A cross pin in the trigger pushes the foot of the gun's drive plate. The foot is 12 mm wide, sits in the middle and pushes back with up to 800 N, sliding a little on the pin.

The trigger is a steel channel, 16.1 mm outside and 13.1 mm inside, with 1.5 mm cheeks. A hardened blade 1.2 mm thick lies on the outside of the near cheek, and the same pin has to fasten it. The handle's walls stand 1.6 mm off each cheek. Nothing may stand proud of the blade. On the far side, the pin should act as a spacer, so that the trigger can't drift more than 0.4 mm from centre and carry the blade away from its wall. We'll pierce the holes in cheeks and blade to suit you. The trigger is already painted when the pin goes in. Quantity: 300,000 a year.

Bending sets the diameter. With 800 N spread over 12 mm and supports 14.6 mm apart, the moment is about 1,720 N mm. A 5 mm shank sees 140 MPa. A 4 mm one would see 270, close to the yield of a soft heading steel.

Because the pin must also hold the blade, it is a shouldered rivet, cold headed in C10C and zinc plated. The 5 mm shank passes through the far cheek and stops against the inside of the near one, so setting the tail doesn't squeeze the channel shut. The thinner tail goes through cheek and blade, swells to 4.3 mm and spreads to 5.7 mm in the blade's countersink, flush.

The head is 7.5 mm across and 1.2 mm thick, the same as the blade. It therefore leaves 0.4 mm to the far wall, and that is the spacer.

CAD program (OpenSCAD, mm):

```openscad
// Drive pin.

$fn = 96;

RIVET_PLAY = 0.3;  // of the unset tail in the holes of the near cheek and the blade, before coating
HANDLE_W = 22.3;
HANDLE_T = 1.5;
TRIGGER_T = 1.5;
SIDE_PLAY = 0.4;
PIN_HEAD_D = 7.5;
PIN_D = 5;
PIN_TAIL_D = 4;
PIN_PEEN_D = 5.7;
BLADE_T = 1.2;
HANDLE_IN = HANDLE_W - 2 * HANDLE_T;
TRIGGER_W = HANDLE_IN - 2 * (BLADE_T + SIDE_PLAY);
PIN_SET_D = PIN_TAIL_D + RIVET_PLAY;  // setting swells the tail until it fills the near cheek and the blade
head_d = PIN_HEAD_D;
head_h = BLADE_T;
shoulder_d = PIN_D;
shoulder_l = TRIGGER_W - TRIGGER_T;
tail_d = PIN_SET_D;
grip = TRIGGER_T + BLADE_T;
peen_d = PIN_PEEN_D;

rim = head_h / 3;
end = -shoulder_l - grip;
sunk = (peen_d - tail_d) / 2;

// domed head: a sphere centred on the axis, through the rim and the crown
dome_h = head_h - rim;
dome_r = (pow(head_d / 2, 2) + pow(dome_h, 2)) / (2 * dome_h);
dome_angle = asin(head_d / 2 / dome_r);
dome_steps = 16;
dome = [
    for (i = [0 : dome_steps - 1])
        let (a = dome_angle * i / dome_steps)
        [dome_r * sin(a), head_h - dome_r * (1 - cos(a))]
];

rotate_extrude()
    polygon(concat(dome, [
        [head_d / 2, rim],
        [head_d / 2, 0],
        [shoulder_d / 2, 0],
        [shoulder_d / 2, -shoulder_l],
        [tail_d / 2, -shoulder_l],
        [tail_d / 2, end + sunk],
        [peen_d / 2, end],
        [0, end]
    ]));
```
